On a line marking robot, a hand-turned screw shifts a swinging disc arm sideways to set the line's width. This part links screw and arm. All axes run across the robot; positions are rearward and upward from the arm's pivot. The M8 left-hand screw is at 93 and 8 mm. A guide sleeve, 14.08 mm where it is pressed in, is at 112 and 8 mm. On the pivot turns the arm's hub, with a groove 16 mm across its floor and 12.3 mm wide, which must enter from the front. An 8 mm pin on the arm, 36 mm from the pivot, swings from 8° to 42° above the rearward horizontal; its lower end is the arm's stop. A boot can push the arm sideways with 100 N. It gets wet with paint, and 300 are made yearly.

Acetal suits a part that is nut, slider and stop at once: it runs on steel and brass without grease and ignores water and paint. At 300 a year it is milled from plate.

Both faces are milled to 12 mm, so it has 0.15 mm a side in the hub's groove. The fork opening is 16.4 mm for the 16 mm floor and open to the front. It pushes the hub sideways but takes no tilting from it.

A notch in the upper edge gives the pin its swing, and its floor stops the arm at 8°.

A 100 N side push acts 93 mm from the screw. Beside the sleeve's hole about 10 mm of width remain: 9,300 / 240 mm³ = 39 MPa at most, which acetal bears for a knock. The bore for the sleeve is 14 mm, and the M8 thread uses the full thickness.

The part in FreeCAD (millimetres):

```python
"""Outer carrier. x points forward and y up, with the arm's pivot at (178, 198); z = 0 is the middle of the thickness."""

import math
import FreeCAD as App
import Part
from FreeCAD import Vector


def sin(degrees):
    return math.sin(math.radians(degrees))


def cos(degrees):
    return math.cos(math.radians(degrees))


PIVOT = (178, 198)
WIDTH_SCREW = (85, 206)
GUIDE_ROD = (66, 206)
LIFT = (-13, 21)
STOP_PIN = (8, 20)
STOP_RADIUS = 36
STOP_RISE = 8
CARRIER_T = 12
CUT_PLAY = 0.4
SLEEVE_D = 14
FORK_D = 16
SCREW_D = 8


def link(circles, start, end):
    """The smooth outline round circles (u, v, radius), given anticlockwise, extruded."""
    pairs = list(zip(circles, circles[1:] + circles[:1]))
    sides = [math.degrees(math.atan2(b[1] - a[1], b[0] - a[0]) - math.acos((a[2] - b[2]) / math.dist(a[:2], b[:2]))) for a, b in pairs]
    rim = lambda c, angle: Vector(c[0] + c[2] * cos(angle), c[1] + c[2] * sin(angle), start)
    edges = []
    for (a, b), this, following in zip(pairs, sides, sides[1:] + sides[:1]):
        edges.append(Part.LineSegment(rim(a, this), rim(b, this)).toShape())
        edges.append(Part.Arc(rim(b, this), rim(b, this + (following - this) % 360 / 2), rim(b, following)).toShape())
    return Part.Face(Part.Wire(edges)).extrude(Vector(0, 0, end - start))


(y, z), half, top, room = PIVOT, (FORK_D + CUT_PLAY) / 2, CARRIER_T / 2, 1.5
stop_pin = lambda angle: Vector(y - STOP_RADIUS * cos(angle), z + STOP_RADIUS * sin(angle), 0)
low, high = stop_pin(STOP_RISE) + Vector(sin(STOP_RISE), cos(STOP_RISE), 0) * room, stop_pin(STOP_RISE + LIFT[1] - LIFT[0])

part = link([(*GUIDE_ROD, 12), (y - STOP_RADIUS, z - 7, 13), (*PIVOT, 17)], -top, top)
part = part.cut(link([(low.x, low.y, STOP_PIN[0] / 2 + room), (high.x, high.y, STOP_PIN[0])], -top, top))
for d, at in ((SLEEVE_D, GUIDE_ROD), (SCREW_D, WIDTH_SCREW)):
    part = part.cut(Part.makeCylinder(d / 2, CARRIER_T, Vector(*at, -top)))
part = part.cut(link([(*PIVOT, half), (y + 20, z, half)], -top, top))
part = part.cut(Part.makeBox(14, 40, CARRIER_T, Vector(y + 6, z - 20, -top)))

result = part
Part.show(result)
```
